- Brings a servomotor's torque down to a gear train deep inside a robot's turntable.
- Datum: the motor's mounting face; depths run downward from it.
- Motor shaft: 35 mm diameter, 70 mm long, with a 10 mm key and an M12 thread in its end.
- Idler: module 2.5, 20°, 46 teeth, centre 97.5 mm away, teeth at depth 174 to 206. The pinion must have 32 teeth.
- Ball bearing 55 × 90 × 18 at depth 141 to 159. Its outer ring slides into a 90 mm bore in the casting.
- The room's floor is at depth 214.
- Motor, pinion and bearing are lowered together from above, through that bore.
- Torque 35 N m rated, 88 N m peak, reversing, at up to 3,270 rpm, in grease.
- 400 a year.

The teeth lie 190 mm below the motor. At peak they push sideways with 88 / 0.04 / cos 20° = 2.34 kN. On the motor's shaft alone that would be 445 N m of bending, about 106 MPa, reversed at every turn. So the pinion gets a long hub and runs in the bearing just above its teeth, where the lever is only 40 mm.

Everything goes in through the 90 mm bore, which the 85 mm tip diameter passes. A 63 mm shoulder and a circlip groove hold the bearing.

The hub slips 60 mm onto the shaft, and one long M12 screw from below draws it up; its head is sunk into the toothed end. The shaft's bore is blind, so a slotting tool needs somewhere to run out: a 44 mm undercut ends the keyway.

The teeth are 34 mm wide and overlap the idler at both ends. Made of 16MnCr5, it is turned, hobbed, slotted and case-hardened; then shaft bore and bearing seat are ground.

CAD program (build123d, mm):

```python
"""Swing pinion. z runs up its axis, and the motor's mounting face lies at z = 545: a depth below that face is 545 - z."""

import math
from dataclasses import dataclass
from build123d import *

X, Y, Z = Vector(1, 0, 0), Vector(0, 1, 0), Vector(0, 0, 1)
ORIGIN = Vector(0, 0, 0)


def polar(length, angle):
    return length * math.cos(math.radians(angle)), length * math.sin(math.radians(angle))


STOCK = 3  # on machined faces of castings
LEAD_IN = 0.8
TIGHT = 0.02  # bearing seats: m5 on shafts, N7 in housings; a ring that slides and a motor's spigot have as much play
CLEAR = {3: 3.4, 4: 4.5, 5: 5.5, 6: 6.6, 8: 9, 10: 11, 12: 13.5, 16: 17.5, 20: 22}
HEAD = {3: 5.5, 4: 7, 5: 8.5, 6: 10, 8: 13, 10: 16, 12: 18, 16: 24, 20: 30}  # ISO 4762
SWING_MODULE = 2.5
SWING_PINION_TEETH = 32
SWING_GEAR_Z = 340
SWING_GEAR_FACE = 30
SWING_MOTOR_Z = 545
PINION_BEARING = (55, 90, 18)
BACKLASH = 0.12
PINION_BEARING_Z = 386
MAIN_MOTOR = (180, 114.3, 200, 12, 35, 70, 255, 325)


def facing(at, way):
    """The plane through a point whose z looks along way."""
    return Plane(origin=at, x_dir=X if abs(way.X) < 1e-6 else Y, z_dir=way)


def journal(bearing):
    return bearing[0] + TIGHT


def outline(corners):
    """A sketch through corners (u, v, radius)."""
    with BuildSketch() as sketch:
        Polygon(*[corner[:2] for corner in corners], align=None)
        for u, v, radius in corners:
            if radius:
                fillet(sketch.vertices().sort_by_distance((u, v, 0))[0], radius)
    return sketch.sketch


def oblong(u0, u1, v0, v1, radius):
    return [(u0, v0, radius), (u1, v0, radius), (u1, v1, radius), (u0, v1, radius)]


def station(axis, place):
    """The sketch plane across an axis: it shows y and z, x and z, or x and y."""
    return {"x": Plane.YZ.offset(place), "y": Plane.XZ.offset(-place), "z": Plane.XY.offset(place)}[axis]


def slab(axis, start, end, corners, edge=0, draft=0, faced=None):
    """An outline extruded from start to end along an axis, with draft from its middle and rounded edges.
    The end toward faced is bevelled past its stock, so that facing leaves a broken edge."""
    plane = station(axis, (start + end) / 2)
    with BuildPart() as part:
        if draft:
            extrude(plane * outline(corners), (end - start) / 2, both=True, taper=draft)
        else:
            extrude(plane.offset((start - end) / 2) * outline(corners), end - start)
        if edge:
            levels = part.edges().group_by(Axis(plane.origin, plane.z_dir))
            fillet(levels[0] + levels[-1], edge)
        if faced:
            chamfer(part.edges().group_by(Axis(ORIGIN, faced))[-1], STOCK + LEAD_IN)
    return part.part


def spun(at, way, corners):
    """A half section (radius, height, corner radius) revolved about way."""
    with BuildPart() as part:
        revolve(Plane.XZ * outline(corners), Axis.Z)
    return facing(at, way).location * part.part


def drum(at, way, d, start, end, edge=0):
    return spun(at, way, [(0, start, 0), (d / 2, start, edge), (d / 2, end, edge), (0, end, 0)])


@dataclass
class Pad:
    """A faced circle, from which a round spigot may stand out."""
    at: Vector
    way: Vector
    d: float
    high: float = STOCK + 1
    spigot: float = 0

    def tools(self):
        return [spun(self.at, self.way, oblong(self.spigot / 2, self.d / 2, 0, self.high, 0))]


@dataclass
class Flat:
    """A faced rectangle."""
    at: Vector
    way: Vector
    wide: float
    long: float
    high: float = STOCK + 1

    def tools(self):
        return [facing(self.at, self.way).location * slab("z", 0, self.high, oblong(-self.wide / 2, self.wide / 2, -self.long / 2, self.long / 2, 25))]


@dataclass
class Rest:
    """A rib on which a casting lies in one set-up, and which a later one mills off. It runs from at toward along."""
    at: Vector
    way: Vector
    along: Vector
    long: float
    high: float
    wide: float = 18

    @property
    def place(self):
        return Plane(origin=self.at, x_dir=self.along, z_dir=self.way).location

    def rib(self, behind, below):
        return self.place * slab("z", -below, self.high, oblong(-behind, self.long, -self.wide / 2, self.wide / 2, 0))

    def tools(self):
        return [self.place * slab("z", 0, self.high + 1, oblong(0, self.long + 1, -self.wide / 2 - 1, self.wide / 2 + 1, 0))]


@dataclass
class Seat:
    """A stepped bore, (diameter, depth) from its mouth inward. The diameters under fits get a finishing cut and a lead-in."""
    at: Vector
    way: Vector
    steps: list
    fits: tuple = ()
    cored: bool = True

    def tools(self):
        corners, top = [(0, 0.5, 0)], 0
        for d, depth in self.steps:
            mouth = d / 2 + LEAD_IN * (d in self.fits)
            corners += [(mouth, 0.5, 0)] * (top == 0) + [(mouth, -top, 0)] * (top > 0 or d in self.fits)
            corners += [(d / 2, -top - LEAD_IN, 0)] * (d in self.fits) + [(d / 2, -depth, 0)]
            top = depth
        return [spun(self.at, self.way, corners + [(0, -top, 0)])]

    def core(self):
        return [drum(self.at, self.way, d - 2 * STOCK, STOCK - depth, STOCK + 1) for d, depth in self.steps]


@dataclass
class Holes:
    """Drilled holes, depth to the end of the full diameter; tapped, counterbored, countersunk or reamed."""
    spots: list
    way: Vector
    d: float
    depth: float
    tap: int = 0
    thread: float = 0
    counterbore: tuple = ()
    countersink: float = 0
    reamed: bool = False

    @property
    def hole(self):
        """The drill's diameter."""
        return round(self.d - (0.2 if self.d < 13 else 0.5), 1) if self.reamed else self.d

    def tools(self):
        radius = self.d / 2
        mouth = [(radius, 0.5)]
        if self.tap:
            mouth = [(self.tap / 2, 0.5), (self.tap / 2, -self.thread), (radius, -self.thread)]
        if self.counterbore:
            wide, deep = self.counterbore
            mouth = [(wide / 2, 0.5), (wide / 2, -deep), (radius, -deep)]
        if self.countersink:
            mouth = [(self.countersink / 2 + 0.5, 0.5), (radius, radius - self.countersink / 2)]
        half = [(0, 0.5), *mouth, (radius, -self.depth), (0, -self.depth - 0.3 * self.d)]
        hole = spun(ORIGIN, Z, [(r, z, 0) for r, z in half])
        return [facing(spot, self.way).location * hole for spot in self.spots]

    def places(self, above=0):
        """Where the screws stand, with their heads so far above the mouth."""
        return [facing(spot + self.way * above, self.way).location for spot in self.spots]


def passing(spots, way, size, depth, sunk=0):
    return Holes(spots, way, CLEAR[size], depth + 1, counterbore=(HEAD[size] + 2, sunk) if sunk else ())


def machine(cuts):
    """Takes the machined features off the part that is being built."""
    for kind in (Rest, Flat, Pad, Seat, Holes):
        if tools := [tool for cut in cuts.values() if isinstance(cut, kind) for tool in cut.tools()]:
            add(tools, mode=Mode.SUBTRACT, clean=False)


EDGE_BREAK = 0.5


@dataclass
class Turned:
    """Steps (diameter, z at which it ends) outside and inside, from z = start upward; an inside diameter of 0 is solid.
    Leads are (z of an outer edge, depth) of the cones over which a lip seal goes on (DIN 3760); grooves are (diameter, floor's diameter, z, width)."""
    start: float
    outside: list
    inside: tuple = ()
    leads: tuple = ()
    grooves: tuple = ()

    def side(self, steps, sign):
        """(radius, z) along one side, with a chamfer on every edge that stands out."""
        def edge(d, z, inward):
            deep, long = next(((deep, 2 * deep) for at, deep in self.leads if at == z and sign > 0), (EDGE_BREAK, EDGE_BREAK))
            return [(d / 2 - sign * deep, z), (d / 2, z + inward * long)][::inward]

        points, low = [], self.start
        for k, (d, high) in enumerate(steps):
            before, after = (d > 0 and (not 0 <= n < len(steps) or sign * (d - steps[n][0]) > 2) for n in (k - 1, k + 1))
            blend = 1 if k and abs(d - steps[k - 1][0]) < 1 else 0
            points += edge(d, low, 1) if before else [(d / 2, low + blend)]
            points += edge(d, high, -1) if after else [(d / 2, high)]
            low = high
        return points

    def section(self):
        inside = self.side(self.inside or [(0, self.outside[-1][1])], -1)
        with BuildSketch() as half:
            add(outline([(r, z, 0) for r, z in self.side(self.outside, 1) + inside[::-1]]))
            for d, floor, z, wide in self.grooves:
                add(outline(oblong(*sorted((d / 2, floor / 2)), z, z + wide, 0)), mode=Mode.SUBTRACT)
        return Plane.XZ * half.sketch


@dataclass
class Teeth:
    """Involute spur teeth, 20 degrees, with a tooth on +x."""
    module: float
    count: int
    start: float
    end: float

    def gaps(self):
        pitch = self.module * self.count / 2
        base, root, past = pitch * math.cos(math.radians(20)), pitch - 1.25 * self.module, pitch + 1.2 * self.module

        def flank(radius):
            rolled = math.acos(min(base / radius, 1))
            half_tooth = (math.pi * self.module / 2 - BACKLASH) / (2 * pitch) + math.tan(math.radians(20)) - math.radians(20) - math.tan(rolled) + rolled
            return polar(radius, 180 / self.count - math.degrees(half_tooth))

        upper = [flank(root + (past - root) * k / 5) for k in range(6)]
        lower = [(x, -y) for x, y in upper]
        with BuildSketch() as gap:
            with BuildLine():
                Spline(*upper)
                Line(upper[-1], lower[-1])
                Spline(*lower)
                Line(lower[0], upper[0])
            make_face()
        with BuildSketch(Plane.XY.offset(self.start)) as gaps:
            with PolarLocations(0, self.count, 180 / self.count):
                add(gap.sketch)
        return gaps.sketch


SWING_GEAR_TOP = SWING_GEAR_Z + SWING_GEAR_FACE
MAIN_KEYWAY = (10, 20.8, 50)
PINION_CLIP_Z, SWING_SHAFT_END = PINION_BEARING_Z + PINION_BEARING[2], SWING_MOTOR_Z - MAIN_MOTOR[5]
SWING_PINION = Turned(SWING_GEAR_Z - 2, [(SWING_MODULE * (SWING_PINION_TEETH + 2), SWING_GEAR_TOP + 2), (63, PINION_BEARING_Z), (journal(PINION_BEARING), PINION_CLIP_Z + 7), (54, SWING_MOTOR_Z - 10)],
                      [(0, SWING_SHAFT_END), (MAIN_MOTOR[4], SWING_MOTOR_Z - 10)],
                      grooves=[(journal(PINION_BEARING), 52, PINION_CLIP_Z, 2.15), (MAIN_MOTOR[4], 44, SWING_SHAFT_END + 3, 8)])  # DIN 471, and the keyway's run-out
SWING_PINION_MESH = Teeth(SWING_MODULE, SWING_PINION_TEETH, SWING_GEAR_Z - 2, SWING_GEAR_TOP + 2)
SWING_PINION_CUTS = {"screw": passing([Z * SWING_PINION.start], -Z, 12, 138, sunk=13)}
profile = SWING_PINION
teeth = SWING_PINION_MESH
cuts = SWING_PINION_CUTS
keyway = MAIN_KEYWAY

with BuildPart() as part:
    revolve(profile.section(), Axis.Z)
    extrude(teeth.gaps(), teeth.end - teeth.start, dir=Z, mode=Mode.SUBTRACT)
    if keyway:
        wide, floor, long = keyway
        top = profile.outside[-1][1]
        add(slab("z", top - long, top, oblong(0, floor, -wide / 2, wide / 2, 0)), mode=Mode.SUBTRACT)
    machine(cuts or {})

result = part.part
```
